This stud joins an air bearing to the slider that it carries. The bearing must tilt freely on it, and turning it sets the slider's height.

Heights count from the granite under the bearing:
- Bearing body: a 118° conical seat under a 10.2 mm bore, for a ball centred at 18.6 mm.
- Retainer: a plate from 22 to 23.5 mm, with an 8 mm slot open to one side. It must keep the ball in its seat.
- Slider's plate: M10 x 1 thread from 62 to 70 mm, then a washer and lock nut up to 77 mm.
- A fixed cover lies at 97 mm.

Needs:
- Adjustment of 1 mm each way, fine enough for a 1.2 mm magnet gap, from above.
- Load: 68 N down; 19 N sideways if the motors push while the bearing rests on the stone.
- Clean room air, 30 pieces a year.

Ball, shank and thread are all 10 mm across, so the stud is turned from one slim bar in two chuckings. 17-4PH is harder than the common stainless steels, which suits a ball that rocks in a cone.

Behind the ball the neck is 7 mm. It slides into the retainer's 8 mm slot, while the 10 mm ball cannot pass. The 0.5 mm left on each side allows the bearing over 5° of tilt.

One turn of the M10 x 1 thread moves the slider 1 mm, so 0.01 mm is a turn of 3.6°. The thread runs from 58 to 80 mm, past plate and nut at both ends, which gives the adjustment asked for.

Above it a 7 mm tip passes through plate and nut. Its screwdriver slot, at 92 mm, lets the fitter hold the stud while locking the nut, and stays 5 mm under the cover.

Sideways load gives 19 N x 43 mm / 66 mm³ = 12 MPa at the thread, which is harmless.

The part in build123d (millimetres):

```python
"""Ball stud."""

from math import sqrt
from build123d import *

DOWN = (Align.CENTER, Align.CENTER, Align.MAX)
PUCK_H = 22
BALL_D = 10
NECK_D = 7
STUD_M = 10
STUD_TIP_D = 7
RETAINER_SLOT = 8
BALL_PLAY = 0.4  # the retainer never touches the seated ball, so the puck tilts freely
BALL_H = PUCK_H - BALL_PLAY - sqrt(BALL_D**2 - RETAINER_SLOT**2) / 2
STUD_NECK_H, STUD_THREAD_H, STUD_H, STUD_SLOT = 28, (58, 80), 92, (1.5, 2)

r, (low, high) = STUD_M / 2, STUD_THREAD_H
with BuildPart() as p:
    with BuildSketch(Plane.XZ):
        Polygon((0, BALL_H), (NECK_D / 2, BALL_H), (NECK_D / 2, STUD_NECK_H), (r, STUD_NECK_H + r - NECK_D / 2),
                (r, low - 2), (r - 0.7, low - 2), (r - 0.7, low), (r, low), (r, high - r + STUD_TIP_D / 2),
                (STUD_TIP_D / 2, high), (STUD_TIP_D / 2, STUD_H - 1), (STUD_TIP_D / 2 - 1, STUD_H), (0, STUD_H), align=None)
    revolve(axis=Axis.Z)
    with Locations((0, 0, BALL_H)):
        Sphere(BALL_D / 2)
    with Locations((0, 0, STUD_H)):
        Box(STUD_M, *STUD_SLOT, align=DOWN, mode=Mode.SUBTRACT)

result = p.part
```
